The ash drawer of a stove needs a face that closes its housing against air and carries the pull.

Datum: bottom edge of the pan's front wall, at the middle of its outer face. The pan is 260 mm wide and 53 high, of 1.2 mm sheet. A flat gasket, 3 mm thick, is to be cemented behind your part round the pan: 276 mm wide outside, from 6 mm below the datum to 64 above. It closes on the housing's edges and on a rib above them. Two M5 screws at x ±53, 38 mm up, go through pull, face and pan wall together.

When the drawer is drawn out, the face passes under the rim of the stove's ash lip, whose underside is 66 mm above the datum. A spring catch holds the drawer shut with about 14 N. Warm, dusty, handled daily; 2,000 a year.

This is a flat plate, laser cut from 1.9 mm DC01 steel and painted. It is thicker than the pan because it has to back the gasket beyond the pan's edges without help from a fold.

Its outline follows the gasket. The bottom edge is 7 mm below the datum, 1 mm past the gasket. The top edge is level with the gasket's, 64.3 mm up, and so passes 1.5 mm under the ash lip's rim. The plate widens from 278 mm at the bottom to 288 at the top and covers the gasket's 276 mm throughout. The lower corners are rounded to 10 mm and the upper ones to 2.

Two 5.5 mm holes take the M5 screws. These clamp pull, face and pan in one stack, so a tug on the pull goes straight into the pan and not through the cemented gasket.

The model, in FreeCAD:

```python
"""Drawer front, drawn where it stands in the stove: z is up from the floor and -Y is to the front.
The brief's datum, the bottom edge of the pan's front wall, is at (0, -203, 93.2)."""

import FreeCAD as App
import Part
from FreeCAD import Vector

MID = 1.9
DRAWER_Y = -203
DRAWER_HALF = 142
DRAWER_FOOT = 86
DRAWER_HEAD = 157.5
PULL_SCREW_X = 53
PULL_SCREW_Z = 131

PULL_SCREWS = [(s * PULL_SCREW_X, PULL_SCREW_Z) for s in (-1, 1)]


def corner_edges(shape, z):
    """The edges along Y at height z."""
    return [
        e for e in shape.Edges
        if all(abs(v.Z - z) < 1e-4 for v in e.Vertexes)
        and abs(e.tangentAt(e.FirstParameter).y) > 0.999
    ]


outline = Part.makePolygon([
    Vector(x, DRAWER_Y, z)
    for x, z in [
        (3 - DRAWER_HALF, DRAWER_FOOT),
        (DRAWER_HALF - 3, DRAWER_FOOT),
        (DRAWER_HALF + 2, DRAWER_HEAD),
        (-DRAWER_HALF - 2, DRAWER_HEAD),
        (3 - DRAWER_HALF, DRAWER_FOOT),
    ]
])
front = Part.Face(outline).extrude(Vector(0, -MID, 0))
front = front.makeFillet(10, corner_edges(front, DRAWER_FOOT))
front = front.makeFillet(2, corner_edges(front, DRAWER_HEAD))

holes = [
    Part.makeCylinder(5.5 / 2, MID + 2, Vector(x, DRAWER_Y + 1, z), Vector(0, -1, 0))
    for x, z in PULL_SCREWS
]
result = front.cut(holes)
Part.show(result)
```
